- The part closes one end of a long cover over a guideway and carries that end.
- Measure from the deck top on the centre line, looking at the end.
- Cover: its end is 117 wide, from 10 to 27 up, with M3 threads at ±54.5, 23.5 up.
- Fixed block below it: 97 wide, from the deck to 14 up, M4 threads at ±44, 7.5 up. Its face is flush with the cover's end.
- Moving parts: the table's saddle passes 1 below the cover's lower edges, the table plate 1 above its top.
- Load: half of a 50 N push on the cover, downward.
- Hands and cleaning cloths touch it.
- Two per machine, 400 a year.

Since block and cover end in one plane, a flat plate can join them and no bend is needed. It is laser-cut from 2 mm 5052 sheet.

The outline follows what lies behind it: 97 mm wide up to 10 mm, then 117 mm up to 27 mm, so the cover's open end is shut and nothing sticks out but the cover's two lower corners: they are rounded to only 0.5 mm, and show 1 mm past the plate's. The load runs in the plane of the sheet. Each side passes 12.5 N over a sideways step of 10.5 mm between its two screws, 0.13 N m, which is slight for this plate.

The upper holes are 3.2 mm, close on their M3 screws, because the cover has only 1 mm to the moving parts below and above it. The lower ones are 4.5 mm and leave some room to align it. Both plays together shift the cover's edge by 0.44 mm at most, so over half of that gap remains. At the top edge 1.9 mm of metal remains beside the hole, and 1.6 mm at the faces, where the edge is broken. The corners of the wide upper part are rounded to 3 mm for the hands. Edges as sharp as the laser leaves them can cut hands and catch cloths, so the whole outline is broken by 0.3 mm on both faces; the edges of the holes are hidden by the screws. The cover's designer is asked to break the edges of the cover's ends by 0.3 mm too, since its lower corners stand bare.

The model, in CadQuery:

```python
"""End plate, drawn flat: x across, y up from the deck top, z outward from the cover's end."""

import cadquery as cq

CLEAR = {3: 3.4, 4: 4.5, 5: 5.5, 6: 6.6}
AXIS_W = 97
Y_COVER_W, Y_COVER_LOW, Y_COVER_TOP, END_PLATE_T = 117, 10, 27, 2
EDGE_BREAK = 0.3  # for hands and cloths
COVER_PORTS, END_PLATE_SCREWS = [(-54.5, 23.5), (54.5, 23.5)], [(-44, 7.5), (44, 7.5)]


def both_sides(half):
    """A symmetric outline from its right half."""
    return half + [(-x, y) for x, y in reversed(half)]


half = [(AXIS_W / 2, 0), (AXIS_W / 2, Y_COVER_LOW), (Y_COVER_W / 2, Y_COVER_LOW), (Y_COVER_W / 2, Y_COVER_TOP)]
plate = (
    cq.Workplane("XY")
    .polyline(both_sides(half))
    .close()
    .extrude(END_PLATE_T)
    .edges("|Z").edges("not <Y").fillet(3)
    .edges("|Z").edges("<Y").fillet(1)
    .faces("|Z").edges().chamfer(EDGE_BREAK)  # the outline on both faces
)
plate = (
    plate.faces(">Z")
    .workplane(origin=(0, 0, 0))
    .pushPoints(COVER_PORTS)
    .hole(3.2)
    .pushPoints(END_PLATE_SCREWS)
    .hole(CLEAR[4])
)

result = plate
```
